In the palm of a fingerless glove lies a hard switch pod, 23 mm wide, 58 mm long and 13 mm high, with its long upper edges rounded to 4 mm. This part holds the pod on the palm panel, to which it is sewn along both long sides 1.4 mm below the pod's underside. The wearer squeezes a key in the pod's top through it, with 0.8 mm of travel, and the pod must come out by hand when its cell is empty; 20,000 are needed a year, worn against the fingers.

The pod has to slide out lengthwise, so the sleeve is a tunnel with open ends, and nothing on the glove needs undoing to free it. The cell itself lies behind the pod's two screws, so changing it takes a screwdriver. Faced neoprene 2 mm thick gives under the fingers and passes a key stroke of 0.8 mm.

Cloth can hold the pod by stretch alone. The tunnel is made 22.4 mm wide inside for a 23 mm pod, and its top 0.3 mm too low, so it is always slightly tight.

The blank is a rectangle 50.3 by 62 mm: up one side, over the top and down the other, with 2 mm beyond the pod at each end to cover its hard edges. It is cut on a steel-rule die and sewn on as it leaves the die, with no hot forming. The cloth is limp, and its own pull lays it round the pod's edges, at the inner radius of 4 mm that is drawn.

The part in CadQuery (millimetres):

```python
"""Pod sleeve, drawn lying on one side: x runs up the pod from a sewn edge at x = 0, which is 1.4 below the pod's underside; y runs along the pod; that side's outer face is at z = 0."""

import cadquery as cq

CLOTH = 2
SINK = 0.3  # how far a seam draws a hard piece into the cloth
SLEEVE_HEM = 1.4
POD_W = 23
POD_L = 58
POD_H = 13
POD_ROUND = 4

top = POD_W / 2 - POD_ROUND - SINK
rise = POD_H - POD_ROUND + SLEEVE_HEM - SINK
outer = POD_ROUND + CLOTH

result = (
    cq.Workplane("XZ")
    # outer face of the cloth
    .hLine(rise)
    .tangentArcPoint((outer, -outer))
    .vLine(-2 * top)
    .tangentArcPoint((-outer, -outer))
    .hLine(-rise)
    # back along the inner face
    .vLine(CLOTH)
    .hLine(rise)
    .tangentArcPoint((POD_ROUND, POD_ROUND))
    .vLine(2 * top)
    .tangentArcPoint((-POD_ROUND, POD_ROUND))
    .hLine(-rise)
    .close()
    .extrude(POD_L / 2 + 2, both=True)
)
```
